- Inner wall of the ring-shaped room in which a robot's cables roll as the elbow turns.
- Datum: the elbow housing's flat face, z outward along the elbow axis, in mm.
- A fixed neck, Ø86 with an R4 fillet at its root, stands on that face and slides into this part last, when the cables already lie round it.
- At the far end, the gear unit's carrier has a Ø87.8 shoulder from z = 70 to 76 to hold it. Carrier and neck turn together.
- The upper arm's hub, bored Ø140, surrounds the cables, which need 24 mm between the walls.
- Greased cable sleeves rub on it lightly.
- Quantity: 800 a year.

Without a wall here, the neck would push into the loose cables as it enters. A thin tube fixed to the carrier holds them back, and then serves as the drum that they roll on.

The bore is 88 mm, which slips over the carrier's 87.8 mm shoulder with room for adhesive and leaves 1 mm all round the neck. The outside is 90 mm. To the Ø140 hub that leaves 25 mm, enough for the cables and a thin liner.

At 74 mm long it covers the whole 6 mm shoulder and ends 2 mm short of the housing's face. At that height the R4 fillet has brought the neck to Ø87.1, so the tube still clears it.

Bright stainless tube is smooth and doesn't rust under the cables. Nothing but light rubbing loads a 1 mm wall, so it is simply sawn to length and its edges are broken.

The model, in OpenSCAD:

```openscad
// J3 neck sleeve. Here z = 0 is its end near the elbow housing, 2 mm out from the housing's face.

$fn = 192;
eps = 0.01;

face = 68;  // the housing's sealing face
neck_d = 86;
seat = 176;  // the reducer's flange on the upper arm
sleeve = [neck_d + 2, neck_d + 4];  // Bore and outside of the drum that the loop lies round.
SLEEVE_SEAT = 6;
SLEEVE_GAP = 2;
output_end = -38;  // of the reducer's output, from its flange

module plain_ring(bore, outside, width) {
    difference() {
        cylinder(d = outside, h = width);
        translate([0, 0, -eps])
            cylinder(d = bore, h = width + 2 * eps);
    }
}

plain_ring(sleeve[0], sleeve[1], seat + output_end + SLEEVE_SEAT - face - SLEEVE_GAP);
```
